Disinfectant falls from a valve under the tank into the misting chamber below. This part bridges the two, on one vertical axis.

Take the underside of the chamber's cover as zero, heights in mm. The cover is 10 thick and holds a rubber grommet with an 11.6 bore and a funnel on top. The valve's outlet face is at 41; it is a push-in collet for 12 mm pipe, 15 deep, and the seats behind it are 5 mm. The chamber's overflow edge lies at −35, the highest the liquid should ever stand.

The tank is lowered into place with valve and pipe already joined, so the free end has to find the grommet unseen. There is no pressure beyond the tank's own head, about 0.03 bar. The liquid may be dilute peroxide. 200 a year.

Collet and grommet both want a 12 mm outside, and a rigid pipe finds the funnel where a hose would wander. Polypropylene tube, 12 × 1.5 mm, resists the peroxide and is stiff over this short length. Its 9 mm bore has more than three times the area of the valve's 5 mm seat, so the pipe never throttles the flow.

The top goes the full 15 mm into the collet, to a height of 56. The bottom runs through the grommet and 10 mm beyond the cover, so that liquid drops clear of its underside. The total is 66 mm.

The open end still hangs 25 mm above the overflow's edge. It therefore never dips into the bath, and chamber liquid cannot be drawn back. Two square saw cuts give the length; the grommet's 0.4 mm of squeeze does the sealing. A raw saw edge would score the collet's seal and, at 12 mm across, catch on the grommet, whose bore is 0.4 mm smaller. Both ends are therefore deburred and chamfered 0.5 mm outside: the tip is then 11 mm across and enters the 11.6 bore freely.

The model, in CadQuery:

```python
"""Feed pipe. z = 0 is its lower end, 10 mm below the underside of the chamber's cover."""

import cadquery as cq

WALL = 3
COLLAR_Z0 = 260.5
COLLAR_WALL = 4.5
SHEET_T = 3
DECK_Z = COLLAR_Z0 + COLLAR_WALL
UPRIGHT = 157
FLOOR_Z = DECK_Z + SHEET_T
CHAMBER_SHELF_Z, TANK_SHELF_Z = (FLOOR_Z + UPRIGHT + k * (UPRIGHT + SHEET_T) for k in range(2))
TUB_Z = CHAMBER_SHELF_Z + SHEET_T
GASKET_SQUEEZED = 4
COVER_Z = TUB_Z + WALL + GASKET_SQUEEZED
VALVE_H = 84
FEED_D = 12
FEED_WALL = 1.5
FEED_SOCKET = 15
LEAD_IN = 0.5  # the outside chamfer at both ends, for the collet's seal and the grommet
SUMP = (46, 14)
TANK_Z = TANK_SHELF_Z + SHEET_T
BOSS = (72, 14)

BOSS_Z = TANK_Z - SUMP[1] - BOSS[1]
FEED_Z0 = COVER_Z - 10
d = FEED_D
wall = FEED_WALL
length = BOSS_Z - VALVE_H + FEED_SOCKET - FEED_Z0

result = (
    cq.Workplane("XY")
    .circle(d / 2)
    .extrude(length)
    .edges("%CIRCLE")
    .chamfer(LEAD_IN)
    .faces(">Z")
    .workplane(origin=(0, 0, length))
    .hole(d - 2 * wall)
)
```
